- Holds a hand lever to its bracket for good, and carries the clamp's full pull at the pivot.
- Datum: the outer face of the first lever cheek.
- Stack from there: cheek 3 mm, hardened bush 6.6 mm, cheek 3 mm; 12.6 mm in all. Every hole is 9.0 mm.
- It must clamp both cheeks onto the bush ends, and is fitted from one side after the other parts are plated.
- Load: 9.7 kN across the axis, passing from the cheeks into the bush at 3 mm and 9.6 mm.
- Room: 10 mm beyond each cheek, where bolt legs and nuts pass.
- Damp stores and open trucks.
- 100,000 needed each year.

Two shear planes share the load, so an 8.9 mm shank sees 4,850 / 62.2 = 78 MPa. Soft C10C wire carries that and can still be formed at assembly.

The rivet is cold headed with a 14 mm head, 2.5 mm high and rounded at the rim, which laps the 9 mm hole by 2.5 mm all round. The other end has a 6 mm bore. A hollow tail rolls over with less force than a solid one needs, which is gentler on the plated cheeks. Rolled, it forms a 12.5 mm collar 1.6 mm high.

Once set, the bore goes only 0.5 mm below the cheek's face, plus a 1 mm cone. The nearest shear plane is 3 mm down, so the shank is solid where it is sheared. Both ends stay well inside the 10 mm allowed. The zinc goes on before setting.

The model, in CadQuery:

```python
"""Rivet."""

import cadquery as cq

SHEET = 3
BUSH_L = 2 * SHEET + 0.6
RIVET_BORE, ROLL_D, ROLL_H = 6, 12.5, 1.6
RIVET_HOLE, HEAD_D, HEAD_H, HEAD_R = 9, 14, 2.5, 2
BORE_DEPTH, BORE_POINT = 0.5, 1  # the shank is solid where it is sheared
RIVET_D = RIVET_HOLE - 0.1
RIVET_GRIP = BUSH_L + 2 * SHEET

mouth, rim = (RIVET_BORE / 2, -RIVET_GRIP), (ROLL_D / 2, -RIVET_GRIP)
rivet = (
    cq.Workplane("XZ")
    .moveTo(*mouth)
    .lineTo(RIVET_BORE / 2, BORE_DEPTH - RIVET_GRIP)
    .lineTo(0, BORE_DEPTH + BORE_POINT - RIVET_GRIP)
    .lineTo(0, HEAD_H)
    .lineTo(HEAD_D / 2 - HEAD_R, HEAD_H)
    .tangentArcPoint((HEAD_D / 2, HEAD_H - HEAD_R), relative=False)
    .lineTo(HEAD_D / 2, 0)
    .lineTo(RIVET_D / 2, 0)
    .lineTo(RIVET_D / 2, -RIVET_GRIP)
    .lineTo(*rim)
    .threePointArc(((mouth[0] + rim[0]) / 2, -RIVET_GRIP - ROLL_H), mouth)  # the tail, rolled over
    .close()
    .revolve(360, (0, 0, 0), (0, 1, 0))
)

result = rivet
```
